In a 480 V motor starter the circuit breaker is screwed to a painted steel plate, 2 mm thick. Three insulated supply leads climb the plate's rear and come forward through a window to the breaker's upper end. Two things need guarding: the plate from the live screws in the breaker's back, and the leads from the window's lower edge.

Take the middle of that edge, on the plate's rear face, as datum; right is as seen from behind. The window is 93.8 mm wide. The breaker, 97 wide, reaches down to 147.5 below the edge. Its two M4 screws pass at 17.1 left and 129.5 down, and at 17.9 right and 5.5 down. Behind the plate, 9 mm below the edge, the leads leave 15 mm free.

Whatever lies under the breaker pushes its handle toward the door, so 1 mm is the most we can spare. Cabinet air is 0 to 50 °C. We make 3,000 units a year.

One sheet can do both jobs if it lies under the breaker and carries on through the window. I choose vulcanised fibre, 0.8 mm thick: it insulates, stands the breaker's clamping, and can be folded hot over a form. A steel-rule die cuts the blank.

The flat part runs from the breaker's lower end up to the window and has two 4.5 mm holes for the breaker's screws, which hold it without any fixing of its own. At 92.8 mm wide it passes the window with 0.5 mm to spare on each side.

At the top it folds over the edge with an inside radius of 1 mm, so the cut steel is covered across the window. Behind the plate the flap slopes down at about 45°, to 11 mm from the plate's rear face. A lead that sags then rests on a smooth slope. If the sheet stopped at the edge, the lead would rub on the plate's corner.

The model, in OpenSCAD:

```openscad
// Window guard. Lies under the breaker and folds out over the window's lower edge, whose middle is its origin.

$fn = 96;
eps = 0.01;

SHEET = 2;  // thickness of the steel plate
M4_CLEAR = 4.5;
WINDOW_X = [72, 165.8];
WINDOW_Z = [248.5, 271];
GUARD_T = 0.8;
GUARD_R = 1;
GUARD_FLAP = [-11, 240];
BREAKER_AT = [119.3, 181];
BREAKER_L = 160;
BREAKER_HOLES = [for (y = [-62, 62], x = [-17.5, 17.5]) [x, y]];
BREAKER_SCREWS = [BREAKER_HOLES[1], BREAKER_HOLES[2]];

// A point turned anticlockwise about another.
function turned(point, angle, about = [0, 0]) =
    let (d = point - about)
    about + [d[0] * cos(angle) - d[1] * sin(angle), d[0] * sin(angle) + d[1] * cos(angle)];

function polar(radius, angle, centre = [0, 0]) = centre + radius * [cos(angle), sin(angle)];

function bearing(start, end) = atan2(end[1] - start[1], end[0] - start[0]);

// One side of a bent strip, from the path's start to its end: side is 1 for the left, -1 for the right.
function strip_side(path, t, r, side) =
    let (
        last = len(path) - 1,
        headings = [for (i = [0 : last - 1]) bearing(path[i], path[i + 1])]
    )
    [
        polar(side * t / 2, headings[0] + 90, path[0]),
        for (i = [1 : last - 1])
            let (
                before = headings[i - 1],
                turn = (headings[i] - before + 540) % 360 - 180,
                entry = polar(-(r + t / 2) * tan(abs(turn) / 2), before, path[i]),
                centre = polar(r + t / 2, before + (turn > 0 ? 90 : -90), entry),
                start = polar(side * t / 2, before + 90, entry),
                steps = ceil($fn * abs(turn) / 360)
            )
            for (k = [0 : steps]) turned(start, turn * k / steps, centre),
        polar(side * t / 2, headings[last - 1] + 90, path[last])
    ];

// The section of a bent strip: path runs along its middle from corner to corner, r is the inside radius.
module strip(path, t, r) {
    left = strip_side(path, t, r, 1);
    right = strip_side(path, t, r, -1);
    polygon(concat(left, [for (i = [len(right) - 1 : -1 : 0]) right[i]]));
}

// x and z of points that are given in the axes of the device at that place.
function on_plate(at, points) = [for (p = points) [at[0] - p[0], at[1] + p[1]]];

x = (WINDOW_X[0] + WINDOW_X[1]) / 2;
z = WINDOW_Z[0];
width = WINDOW_X[1] - WINDOW_X[0] - 1;
sheet = SHEET + GUARD_T / 2;
fold = GUARD_R + GUARD_T / 2;
section = [
    [sheet, BREAKER_AT[1] - BREAKER_L / 2 - z],
    [sheet, fold],
    [-fold, fold],
    [GUARD_FLAP[0], GUARD_FLAP[1] - z]
];

module guard() {
    difference() {
        translate([-width / 2, 0, 0])
            rotate([90, 0, 90])
                linear_extrude(width)
                    strip(section, GUARD_T, GUARD_R);

        for (p = on_plate(BREAKER_AT, BREAKER_SCREWS))
            translate([p[0] - x, sheet, p[1] - z])
                rotate([90, 0, 0])
                    cylinder(d = M4_CLEAR, h = GUARD_T + 2 * eps, center = true);
    }
}

guard();
```
